- Top plate of an outdoor robot: carries payload, a sensor mast and a shelf, and covers the body.
- Datum: middle of the drive axle, in plan; x right as seen from the front, y rearward.
- Frame: M5 at x = ±216, y = 30 to 430 by 80; and (±196, -42).
- Front panel: M5 at x = ±41 and ±123, y = -62. Corner pieces: M5 at (±248, -48), (±222, -64). The body's front to cover: y = -78 as far as x = ±253, then clipped to (±288, -57).
- Mast: M10 studs at (±50, -42) into the frame.
- Shelf legs: 14 mm, M5 from below at (±224, 172), (±224, 508).
- Skirts to cover: x = ±288 to y = 270, ±268 at 390, ±170 at 555.
- Leads: two M12 × 1.5 glands at (-132, 190), (-104, 190); 6.5 mm aerial at (-184, 85).
- Payload: 10 kg on a 50 mm M5 grid around y = 425. A frame member fills y = 410 to 450 just below.
- Rain; 50 a year.

The deck bridges 432 mm between the rails. With 100 N in the middle of a 200 mm wide strip, 5 mm aluminium bends about 1.2 mm at 13 MPa; 2 mm sheet would sag about 18 mm. So I take 5 mm 6061-T6, laser-cut flat. It is also thick enough to tap directly for the payload and the glands, which saves nuts underneath.

The payload has twelve M5 threads, in rows at y = 350, 400 and 500. The row at 450 is left out, as its screws would meet the frame member.

The frame, panel and corner screws get 6.6 mm holes, since a welded frame and folded panels vary. The mast's studs pass through 11 mm holes, so the posts clamp the plate to the frame and take their position from there. The leg screws are countersunk from below and lie flush.

The outline covers the skirts, has clipped front corners and ends at y = 580 with 25 mm corner radii.

CAD program (OpenSCAD, mm):

```openscad
// Deck.

$fn = 96;
eps = 0.01;

// clearance holes
clear_5 = 5.5;
clear_6 = 6.6;
clear_10 = 10.5;
sink_5 = 11.2;  // ISO 10642 head

sheet_t = 2;
deck_t = 5;
frame_front = -42;
rail_x = 216;
skirt_x = 288;
skirt_bend = 4;
nose_r = skirt_bend + sheet_t;
tail_r = 25;
nose_screws = [[248, -48], [222, -64]];
deck_half = [[253, -78], [skirt_x, -57], [skirt_x, 270], [268, 390], [234, 580]];
rail_screws = [for (s = [1, -1], k = [0:5]) [s * rail_x, 30 + 80 * k]];
cross_screws = pair(196, frame_front);
panel_screws = [for (x = [-123, -41, 41, 123]) [x, -62]];
payload_holes = [for (x = [-75, -25, 25, 75], y = [350, 400, 500]) [x, y]];  // M5 on a 50 mm grid, less the row at y = 450, over the frame member
payload_d = 5;
deck_glands = [[-132, 190], [-104, 190]];
gland_d = 12;
aerial_at = [-184, 85];
aerial_hole = 6.5;
post_at = pair(50, frame_front);
shelf_y = 340;
leg_at = corners(224, 168, [0, shelf_y]);
nose_deck_screws = [for (s = [1, -1], p = nose_screws) [s * p[0], p[1]]];

function corners(x, y, at = [0, 0]) =
    [for (j = [1, -1], i = [1, -1]) [at[0] + i * x, at[1] + j * y]];

function pair(x, y) = [[x, y], [-x, y]];

module holes(spots, d) {
    for (p = spots)
        translate(p) circle(d = d);
}

// Screw hole through the deck, with its head in the underside
module countersink(spots, d, head_d) {
    for (p = spots)
        translate([p[0], p[1], -eps]) {
            cylinder(d = d, h = deck_t + 2 * eps);
            // 90 degree cone, run on to its tip inside the hole
            cylinder(r1 = head_d / 2 + eps, r2 = 0, h = head_d / 2 + eps);
        }
}

module rounded_deck(r) {
    offset(r = r) offset(delta = -r)
        polygon(concat(
            deck_half,
            [for (i = [len(deck_half) - 1:-1:0]) [-deck_half[i][0], deck_half[i][1]]]
        ));
}

// Large corners at the tail, skirt bend radius at all the others
module outline() {
    hull() {
        rounded_deck(tail_r);
        intersection() {
            rounded_deck(nose_r);
            translate([-skirt_x - 1, -100]) square([2 * skirt_x + 2, 550]);
        }
    }
}

difference() {
    linear_extrude(deck_t)
        difference() {
            outline();
            holes(concat(rail_screws, cross_screws, panel_screws, nose_deck_screws), clear_6);
            holes(post_at, clear_10 + 0.5);
            holes(payload_holes, payload_d);
            holes(deck_glands, gland_d);
            holes([aerial_at], aerial_hole);
        }
    countersink(leg_at, clear_5, sink_5);
}
```
